- Clamps a ball bearing's inner ring on the end of a drive shaft.
- Datum: the shaft's axis and the bearing's outer face.
- Bearing 6203: inner ring 17 mm bore, 24.4 mm outside. The washer must not touch the seal or the outer ring.
- Shaft: its end lies 0.5 mm behind the bearing's face and has an M8 thread 16 mm deep.
- Screw: M8 x 16, button head 14 mm across and 4.4 mm high, pulling with about 6 kN.
- Room: a blind pocket, 35 mm across and 9 mm deep from the bearing's face, for washer and head together. The pocket does not turn.
- 160 a year.

A standard M8 washer is 16 mm across and would fall inside the 17 mm ring, so this one is made. It is turned from free-cutting steel bar, faced to length and blackened.

The outside is 22 mm. That overlaps the inner ring by 2.5 mm, of which about 1.6 mm bears: the washer's chamfer takes 0.3 mm and the ring's rounded bore edge 0.6 mm. It stays 1.2 mm inside the ring's edge, clear of the seal. The bore is 8.5 mm, a close fit on the screw that keeps the washer central.

Thickness is a balance. At 3 mm, shear round the screw head is 6000 / (π x 14 x 3) = 45 MPa. Bending governs, as the head presses inside the ring and tries to dish the washer. From the middle of the head's face to the middle of the ring's contact is 4.3 mm, and a cut across the washer is 22 - 8.5 = 13.5 mm wide. With that section fully yielding, it needs 6000 x 4.3 / (π x 13.5 x 3² / 4) = 270 MPa, and cold-drawn bar of this size yields at about 375 MPa, so 3 mm holds; 2 mm would not. Washer and head together take 7.4 mm of the pocket, leaving 1.6 mm of running clearance. The screw still has 12.5 mm of thread in the shaft. The outer edges have 0.3 mm chamfers.

The part in FreeCAD (millimetres):

```python
"""Shaft washer."""

import FreeCAD as App
import Part
from FreeCAD import Vector

SPACER_D, WASHER_T = 22, 3


def ring(outside, inside, length, edge=0):
    part = Part.makeCylinder(outside / 2, length)
    if edge:
        part = part.makeChamfer(edge, [e for e in part.Edges if isinstance(e.Curve, Part.Circle)])
    return part.cut(Part.makeCylinder(inside / 2, length + 2, Vector(0, 0, -1)))


result = ring(SPACER_D, 8.5, WASHER_T, 0.3)
Part.show(result)
```
